The print plate of a small five-axis printer comes off by hand, and this spindle is what it sits on and turns with. Datum: the plate's underside, z up.

- Plate: eight magnets 8 x 3 at radius 18, angles 30° and 60° in each quarter; two 3 mm dowel holes at radius 9, 0° and 180°. The plate must rest on metal, not on magnets.
- Drive pulley below, top face at z = -5.5, bore 27.2; threads for M3 at radius 18 every 90°.
- Two 6801 bearings (12 mm bore) with a sleeve between: the stack of inner rings runs from z = -9.6 to -30. A 15 mm washer and an M5 screw clamp it from below. The bearings sit in a post that does not turn: 26 mm across, its top at z = -7, with an 18.5 mm opening there for the spindle.
- Worst load: 200 N down, 38 mm off the axis.
- Yearly need: 100.

A disc on a shaft in one piece keeps the plate square to its bearings, so I turn both from 6061-T6 bar and mill the holes afterwards.

The disc is 46.5 mm across and 5.5 thick. Magnet pockets are 3.1 deep, so the magnets lie 0.1 below the face and the plate rests on the disc. Countersunk pulley screws fit between the pairs of magnets. Dowel holes are reamed to 2.98 for a press fit.

Below, a 26.9 mm step centres the pulley and a 14 mm shoulder meets the upper inner ring. The shaft is 11.99 mm, for a sliding fit. It ends 0.8 mm short of the lower ring's underside, so the washer clamps the rings and not the shaft.

The off-centre load gives 200 x 38 = 7.6 N·m, or 45 MPa in the 12 mm section, which the alloy bears easily.

The part in build123d (millimetres):

```python
"""Bed spindle. Here z = 0 is the disc's underside, 5.5 below the plate's underside."""

import math
from collections import namedtuple
from build123d import *

UP = (0, 0, 1)
DOWN = (0, 0, -1)
BACK = (0, 1, 0)
RIGHT = (1, 0, 0)
PITCH = {2.5: 0.45, 3: 0.5, 4: 0.7, 5: 0.8}  # metric coarse threads
CLEAR = {2.2: 2.6, 2.9: 3.4, 3: 3.4, 4: 4.5, 5: 5.5}  # clearance holes
SINK_D = 6.8  # countersink for ISO 10642 M3
DOWEL_D = 3
Bearing = namedtuple("Bearing", "bore outside wide inner_ring outer_ring")  # the rings' shoulders
BED_BEARING = Bearing(12, 21, 5, 14.9, 18.1)
WAVE_H = 0.5
SENSOR_PITCH = 0.5
PAD_TOP = 79.5
STACK_D = 46.5
POST_D = 26
POST_SPIGOT = 1.5
POST_H = 21.5
POST_LIP = 2.1
STACK_CIRCLE = 18
DISC_LOW = 102.5
DISC_TOP = 108
MAGNET_D = 8
MAGNET_T = 3
BED_DOWEL_R = 9
MAGNET_SEAT = MAGNET_T + 0.1  # the bed lies on the disc, not on the magnets


def at(point, way=UP, x=None):
    """A place whose z points along way."""
    return Plane(origin=point, z_dir=way, x_dir=x or (BACK if way[0] else RIGHT)).location


def circle(radius, angles):
    return [(radius * math.cos(math.radians(a)), radius * math.sin(math.radians(a))) for a in angles]


def outline(plane, corners, radius=0):
    """A polygon on a plane, grown all round by the radius."""
    with BuildSketch(plane, mode=Mode.PRIVATE) as sketch:
        if len(corners) == 1:
            with Locations(*corners):
                Circle(radius)
        elif len(corners) == 2:
            SlotArc(Edge.make_line(*corners), 2 * radius)
        else:
            area = sum(a[0] * b[1] - a[1] * b[0] for a, b in zip(corners, corners[1:] + corners[:1]))
            Polygon(*(corners if area > 0 else corners[::-1]), align=None)
            if radius:
                offset(amount=radius)
    return sketch.sketch


def turned(profile, mode=Mode.ADD):
    """Revolves (radius, z) points about z."""
    return revolve(outline(Plane.XZ, profile), Axis.Z, mode=mode)


Holes = namedtuple("Holes", "name kind d depth side points")
LEAD_IN, OVER_MOUTH = 0.3, 3


def thread_pitch(holes):
    return SENSOR_PITCH if holes.kind == "fine" else PITCH[holes.d]


def hole_tool(holes):
    r, depth = holes.d / 2, holes.depth
    if holes.kind in ("tap", "fine"):
        core, floor = r - thread_pitch(holes) / 2, depth + 3 * thread_pitch(holes)
        profile = [(r, OVER_MOUTH), (r, -depth), (core, -depth), (core, -floor), (0, -floor - 0.6 * core)]
    elif holes.kind == "sink":
        profile = [(SINK_D / 2 + 1.5, 1.5), (r, r - SINK_D / 2), (r, -depth), (0, -depth - 0.6 * r)]
    elif holes.kind in ("bore", "ream"):
        profile = [(r + LEAD_IN, OVER_MOUTH), (r + LEAD_IN, 0), (r, -LEAD_IN), (r, -depth), (0, -depth - 0.6 * r * (holes.kind == "ream"))]
    else:
        profile = [(r, OVER_MOUTH + 9 * (holes.kind == "seat")), (r, -depth), (0, -depth - 0.6 * r * (holes.kind == "drill"))]
    with BuildPart(mode=Mode.PRIVATE) as tool:
        turned([(0, profile[0][1]), *profile])
    return tool.part


def cut(table):
    """Cuts every hole of a table."""
    add([at(p, holes.side) * tool for holes in table for tool in [hole_tool(holes)] for p in holes.points], mode=Mode.SUBTRACT)


SHAFT_FIT = 0.01
EDGE = 0.4
DISC_T, SPINDLE_SHOULDER, SPINDLE_END, PULLEY_BORE = DISC_TOP - DISC_LOW, PAD_TOP + POST_H - POST_LIP - WAVE_H - DISC_LOW, PAD_TOP - POST_SPIGOT + 0.8 - DISC_LOW, POST_D + 1.2
MAGNETS, DISC_SCREWS = circle(STACK_CIRCLE, [a + b for a in range(0, 360, 90) for b in (30, 60)]), circle(STACK_CIRCLE, range(0, 360, 90))
BED_DOWELS = circle(BED_DOWEL_R, (0, 180))
SPINDLE_TAP = Holes("end screw", "tap", 5, 10.5, DOWN, [(0, 0, SPINDLE_END)])
SPINDLE_HOLES = [Holes("magnets", "seat", MAGNET_D + 0.1, MAGNET_SEAT, UP, [(*p, DISC_T) for p in MAGNETS]),
                 Holes("pulley screws", "sink", CLEAR[3], DISC_T + 1, UP, [(*p, DISC_T) for p in DISC_SCREWS]),
                 Holes("dowels", "ream", DOWEL_D - 0.02, DISC_T + 2, UP, [(*p, DISC_T) for p in BED_DOWELS])]


def spindle_profile():
    disc, pilot, shoulder, shaft = STACK_D / 2, PULLEY_BORE / 2 - 0.15, BED_BEARING.inner_ring / 2 - 0.45, (BED_BEARING.bore - SHAFT_FIT) / 2
    return [(shaft - EDGE, SPINDLE_END), (shaft, SPINDLE_END + EDGE), (shaft, SPINDLE_SHOULDER), (shoulder, SPINDLE_SHOULDER), (shoulder, -1), (pilot, -1), (pilot, 0), (disc, 0), (disc, DISC_T - EDGE), (disc - EDGE, DISC_T)]


with BuildPart() as spindle:
    turned([(0, SPINDLE_END), *spindle_profile(), (0, DISC_T)])
    cut([SPINDLE_TAP, *SPINDLE_HOLES])

result = spindle.part
```
